- Carries a ball nut's thrust to a module's table and rides on two rail runners.
- Datum: screw axis and runner centre. Runner tops lie 10.5 mm above the axis, ±44 across. Each runner is 44 wide, with a 32 mm steel body and M5 threads 32 apart.
- Nut: 33 x 45 mm, with a 5 mm key, 20 long and centred 26 mm from one end, and a grease groove 5 mm from the same end. Thrust 2.8 kN either way, torque 2.5 N m.
- The table seats 31 mm above the axis, reached through 14 mm slots at ±44. It presses 3 kN on each side.
- A 19 mm sealing band ends over each slot, 25.5 mm above the axis; a slot filler starts at the other end.
- Fixed parts leave a 23 mm radius round the axis. Beyond it, over the runners, they leave 19.5 mm above the axis and 68.5 mm to each side.
- Grease comes from either side, 9 mm along and 14 mm up, and must reach the nut and a port on each runner, 21 mm along.
- 1,000 a year.

Boss, arms and pads share one outline, so I saw 62 mm lengths from a 6061-T6 extrusion and mill only the working faces. The nut's bore is the datum for the runner seats, so that nut and rails agree.

The boss has a 21.5 mm radius, 1.5 mm inside its limit. The nut slides into a 33 mm bore up to a 5 mm shoulder, and an M36 x 1.5 thread behind takes a clamping ring. At 2.8 kN the shoulder sees 2,800 / 273 = 10 MPa. The key enters through a milled window and takes the torque.

Pads 12 mm wide stand over the runners and pass the slots with 1 mm to spare each side. Each has two M6 threads and a dowel hole. They are 36 mm long, which leaves ledges at both ends for the band and the filler.

A 5 mm cross gallery joins both grease inlets, cuts into the nut's bore and feeds each runner through a 1 mm jet. Corner reliefs keep its drilling to 50 mm from each side, ten diameters.

The part in FreeCAD (millimetres):

```python
"""Nut yoke. X runs along the screw from the runners' centre, Y across and Z up; the screw's axis lies at z = 34."""

import math

import FreeCAD as App
import Part
from FreeCAD import Vector

TAP_DRILL = {3: 2.5, 4: 3.3, 5: 4.2, 6: 5}
CLEAR = {3: 3.4, 4: 4.5, 5: 5.5, 6: 6.6}
COUNTERBORE = {4: 8, 5: 9.5, 6: 11}
M3_TAP = 6.5
RING_PITCH = 1.5
LEAD_IN = 0.5
REAM_STOCK = 0.2
FRAME_W = 145
DIE_R = 0.5
ACCESS_PITCH = 118
GREASE_Z = 48
PIN_L = 16
PIN_FIT = 0.02
RAIL_Y = 44
RAIL_Z = 14.5
RUNNER_W = 44
RUNNER_H = 30
RUNNER_L = 32
RUNNER_HOLES = 32
PORT_X = 5
PORT_D = 1
SIDES = (RAIL_Y, -RAIL_Y)
CARRIAGE_PITCH = 100
AXIS_Z = 34
PAD_Z = 65
YOKE_L, ARM_TOP, BOSS_R, YOKE_BORE, DATUM_H = 62, 52, 21.5, 22, 5
ARM_Z, ARM_Y, DATUM_Y = RAIL_Z + RUNNER_H, RAIL_Y + RUNNER_W / 2, RAIL_Y - RUNNER_W / 2
PAD_L, PAD_W, PAD_SCREW_X, PAD_TAP, DOWEL_D = 36, 12, 12.5, 11.5, 6
CORE_FLOOR_Z = 51.5  # tapped holes end flat, above the grease passages
LEDGE_SCREW_X, RUNNER_SEAT_Z = (PAD_L + YOKE_L) / 4, 48.2
RUNNER_SCREWS = [y + s * RUNNER_HOLES / 2 for y in SIDES for s in (1, -1)]
GREASE_X = (ACCESS_PITCH - CARRIAGE_PITCH) / 2
NIPPLE_D = 4
NIPPLE_L = 4
GALLERY_D, GALLERY_Z = 5, 48.5
GALLERY_PLUG_D = 5.5
GALLERY_SEAT = 4.5
CROSS_X, CROSS_Y = RUNNER_L / 2 + PORT_X, RAIL_Y + PAD_W / 2  # the cross gallery passes over the runners' ports
LINK_Y = 39  # a short gallery on each side leads from the nipple to the cross gallery
INLET_L, LINK_L = ARM_Y - LINK_Y, YOKE_L / 2 - GREASE_X
NUT_D, NUT_L, NUT_X = 33, 45, -19
NUT_RING_D = 36
NUT_RING_TAP = 14.5
NUT_RING_CORE = 17
KEY_WINDOW_W, KEY_WINDOW_L = 5.05, 21
ROLLER_D = 54
ROLLER_Z = 32.5
BAND_Z = ROLLER_Z + ROLLER_D / 2
PAD_THREADS = [(6, PAD_SCREW_X, PAD_Z, PAD_TAP), (3, LEDGE_SCREW_X, BAND_Z, M3_TAP)]  # size, x, top and depth


def top_mouths(spots):
    """Hole mouths at (x, y, z) spots that look up."""
    return [App.Placement(Vector(*spot), App.Rotation()) for spot in spots]


def mouths(x, spots, way=1):
    """Hole mouths at (y, z) spots of an end face that looks along way * X."""
    turn = App.Rotation(Vector(way, 0, 1), 180)
    return [App.Placement(Vector(x, y, z), turn) for y, z in spots]


def side_mouths(x, y, z):
    """A pair of hole mouths that look outwards along Y, the one at +Y first."""
    return [App.Placement(Vector(x, s * y, z), App.Rotation(Vector(1, 0, 0), -90 * s)) for s in (1, -1)]


def rounded(corners):
    """The edges of an open outline through (y, z, corner radius); the rounded corners are square."""
    points = [Vector(-YOKE_L / 2, y, z) for y, z, radius in corners]
    edges = []
    start = points[0]
    for i in range(1, len(points)):
        corner, radius = points[i], corners[i][2]
        if radius:
            back = (points[i - 1] - corner).normalize()
            ahead = (points[i + 1] - corner).normalize()
            first, last = corner + back * radius, corner + ahead * radius
            middle = corner + (back + ahead) * (radius * (1 - math.sqrt(0.5)))
            edges.append(Part.LineSegment(start, first).toShape())
            edges.append(Part.Arc(first, middle, last).toShape())
            start = last
        else:
            edges.append(Part.LineSegment(start, corner).toShape())
            start = corner
    return edges


def flipped(corners):
    return [(-u, v, radius) for u, v, radius in reversed(corners)]


def cut_at(part, places, tool):
    tools = []
    for place in places:
        placed = tool.copy()
        placed.Placement = place
        tools.append(placed)
    return part.cut(tools).removeSplitter()


def bore(part, places, d, depth, lead_in=0):
    """A flat-ended hole at each mouth."""
    part = cut_at(part, places, Part.makeCylinder(d / 2, depth, Vector(0, 0, -depth)))
    if lead_in:
        part = cut_at(part, places, Part.makeCone(d / 2, d / 2 + lead_in, lead_in, Vector(0, 0, -lead_in)))
    return part


def drilled(part, places, d, depth):
    """A blind hole that ends in the drill's point."""
    part = bore(part, places, d, depth)
    return cut_at(part, places, Part.makeCone(0, d / 2, 0.3 * d, Vector(0, 0, -depth - 0.3 * d)))


def reamed(part, places, d, fit, depth):
    part = drilled(part, places, d - REAM_STOCK, depth + 1)
    return bore(part, places, d + fit, depth, LEAD_IN)


def yoke_section():
    """The carriage extrusion, drawn at the yoke's -X end."""
    inner, outer = RAIL_Y - PAD_W / 2, RAIL_Y + PAD_W / 2
    shoulder = ARM_Z - DATUM_H
    crown = math.sqrt(BOSS_R ** 2 - (ARM_TOP - AXIS_Z) ** 2)  # the boss rises out of the arms here
    half = [(BOSS_R, AXIS_Z, 0), (BOSS_R, shoulder + BOSS_R - DATUM_Y, 0), (DATUM_Y, shoulder, 0), (DATUM_Y, ARM_Z, 0),
            (ARM_Y, ARM_Z, 0), (ARM_Y, ARM_TOP, DIE_R), (outer, ARM_TOP, 1), (outer, PAD_Z, 0), (inner, PAD_Z, 0), (inner, ARM_TOP, 1),
            (crown, ARM_TOP, 0)]
    x = -YOKE_L / 2
    top = Part.Arc(Vector(x, crown, ARM_TOP), Vector(x, 0, AXIS_Z + BOSS_R), Vector(x, -crown, ARM_TOP)).toShape()
    bottom = Part.Arc(Vector(x, -BOSS_R, AXIS_Z), Vector(x, 0, AXIS_Z - BOSS_R), Vector(x, BOSS_R, AXIS_Z)).toShape()
    return Part.Face(Part.Wire(rounded(half) + [top] + rounded(flipped(half)) + [bottom]))


def make_free_yoke():
    """The yoke before the nut's seat is cut. It bridges two runners and carries its pads through the slots; the sealing bands end at +X."""
    yoke = yoke_section().extrude(Vector(YOKE_L, 0, 0))
    yoke = bore(yoke, mouths(YOKE_L / 2, [(0, AXIS_Z)]), YOKE_BORE, YOKE_L)

    # ledges for the bands and the fillers
    ledge_l = YOKE_L - PAD_L
    ledges = [Part.makeBox(ledge_l, FRAME_W, PAD_Z - ARM_TOP, Vector(x - ledge_l / 2, -FRAME_W / 2, BAND_Z))
              for x in (-YOKE_L / 2, YOKE_L / 2)]
    yoke = yoke.cut(ledges).removeSplitter()

    screws = top_mouths([(0, y, ARM_TOP) for y in RUNNER_SCREWS])
    yoke = bore(yoke, screws, CLEAR[5], ARM_TOP - ARM_Z)
    yoke = bore(yoke, screws, COUNTERBORE[5], ARM_TOP - RUNNER_SEAT_Z)
    for size, x, top, depth in PAD_THREADS:
        threads = top_mouths([(s * x, y, top) for s in (1, -1) for y in SIDES])
        yoke = bore(yoke, threads, TAP_DRILL[size], top - CORE_FLOOR_Z)
        yoke = bore(yoke, threads, size, depth)
    yoke = reamed(yoke, top_mouths([(0, y, PAD_Z) for y in SIDES]), DOWEL_D, -PIN_FIT, PIN_L / 2)

    # reliefs, from which the cross gallery is drilled
    relief_l, relief_w = YOKE_L - RUNNER_L, 2 * (ARM_Y - CROSS_Y)
    reliefs = [Part.makeBox(relief_l, relief_w, PAD_Z - ARM_Z, Vector(YOKE_L / 2 - relief_l / 2, y - relief_w / 2, ARM_Z))
               for y in (-ARM_Y, ARM_Y)]
    yoke = yoke.cut(reliefs).removeSplitter()

    cross = side_mouths(CROSS_X, CROSS_Y, GALLERY_Z)
    yoke = bore(yoke, cross[:1], GALLERY_D, 2 * CROSS_Y)
    yoke = bore(yoke, cross, GALLERY_PLUG_D, GALLERY_SEAT, 0.3)
    links = mouths(YOKE_L / 2, [(s * LINK_Y, GALLERY_Z) for s in (1, -1)])
    yoke = drilled(yoke, links, GALLERY_D, LINK_L)
    yoke = bore(yoke, links, GALLERY_PLUG_D, GALLERY_SEAT, 0.3)
    inlets = side_mouths(GREASE_X, ARM_Y, GREASE_Z)
    yoke = drilled(yoke, inlets, NIPPLE_D - REAM_STOCK, INLET_L)
    yoke = bore(yoke, inlets, NIPPLE_D, NIPPLE_L + 1, 0.3)

    # equal jets share a shot between the two runners' ports
    return bore(yoke, top_mouths([(CROSS_X, y, GALLERY_Z) for y in SIDES]), PORT_D, GALLERY_Z - ARM_Z)


yoke = make_free_yoke()
seat = mouths(-YOKE_L / 2, [(0, AXIS_Z)], -1)
yoke = bore(yoke, seat, NUT_D, YOKE_L / 2 + NUT_X + NUT_L)
yoke = bore(yoke, seat, NUT_RING_D - RING_PITCH, NUT_RING_CORE)
yoke = bore(yoke, seat, NUT_RING_D, NUT_RING_TAP, LEAD_IN)

# the key goes in through this window
end, r = (KEY_WINDOW_L - KEY_WINDOW_W) / 2, KEY_WINDOW_W / 2
slot = Part.Wire([
    Part.LineSegment(Vector(-end, -r, AXIS_Z), Vector(end, -r, AXIS_Z)).toShape(),
    Part.Arc(Vector(end, -r, AXIS_Z), Vector(end + r, 0, AXIS_Z), Vector(end, r, AXIS_Z)).toShape(),
    Part.LineSegment(Vector(end, r, AXIS_Z), Vector(-end, r, AXIS_Z)).toShape(),
    Part.Arc(Vector(-end, r, AXIS_Z), Vector(-end - r, 0, AXIS_Z), Vector(-end, -r, AXIS_Z)).toShape(),
])
window = Part.Face(slot).extrude(Vector(0, 0, BOSS_R + 1))

result = yoke.cut(window).removeSplitter()
Part.show(result)
```
